Design the hub that joins a bearing to the end of a conveyor's idler pulley. There are two per pulley, 800 a year.

Measure from the tube's end face. The tube is aluminium, bored 74 mm for a depth of 25 mm, with a shoulder there down to 72.5 mm; its wall outside the bore is 2.7 mm. The bearing is a sealed 6204: 47 mm outside, 14 mm wide, with the inner ring 28.6 mm over its outside. Its inward face must sit 16.5 mm in from the tube's end. A fixed axle of 25 mm diameter passes through.

The pulley turns round the axle, so the load of 775 N per bearing travels round the outer ring, which must not creep. Nothing may project past the tube's end. Indoors, dry.

The outer ring turns under load, so it needs a tight seat, and the hub in turn must stay tight in an aluminium tube. I turn the hub from aluminium 6061-T6, which grows with the tube as it warms.

It is 25 mm long: pressed against the tube's shoulder, it ends flush. The outside is 74.1 mm, an interference of 0.1 mm. Even if the thin tube took all of it, its stress would be 69,000 × 0.1 / 74 = 93 MPa, well below yield. A 1.5 mm lead-in starts the press.

The bearing seat is 46.98 mm in diameter and 16.5 mm deep, so its floor places the bearing. A 41 mm hole through the floor leaves a 3 mm shoulder for the outer ring and clears both the inner ring and the axle.

The part in FreeCAD (millimetres):

```python
"""Idler hub. Its inward face, against the tube's shoulder, lies on z = 0; the tube's end face is at z = 25."""

import FreeCAD as App
import Part
from FreeCAD import Vector

RELIEF_D = 41
BEARING_D = 47
HUB_BORE = BEARING_D - 0.02
SEAT_D = 74
HUB_L = 25
HUB_SEAT = 16.5
HUB_FIT = 0.1

r, floor = (SEAT_D + HUB_FIT) / 2, HUB_L - HUB_SEAT

profile = Part.makePolygon([
    Vector(RELIEF_D / 2, 0, 0),
    Vector(r - 0.5, 0, 0),
    Vector(r, 0, 1.5),
    Vector(r, 0, HUB_L),
    Vector(HUB_BORE / 2 + 0.5, 0, HUB_L),
    Vector(HUB_BORE / 2, 0, HUB_L - 0.5),
    Vector(HUB_BORE / 2, 0, floor),
    Vector(RELIEF_D / 2, 0, floor),
    Vector(RELIEF_D / 2, 0, 0),
])

result = Part.Face(profile).revolve(Vector(0, 0, 0), Vector(0, 0, 1), 360)
Part.show(result)
```
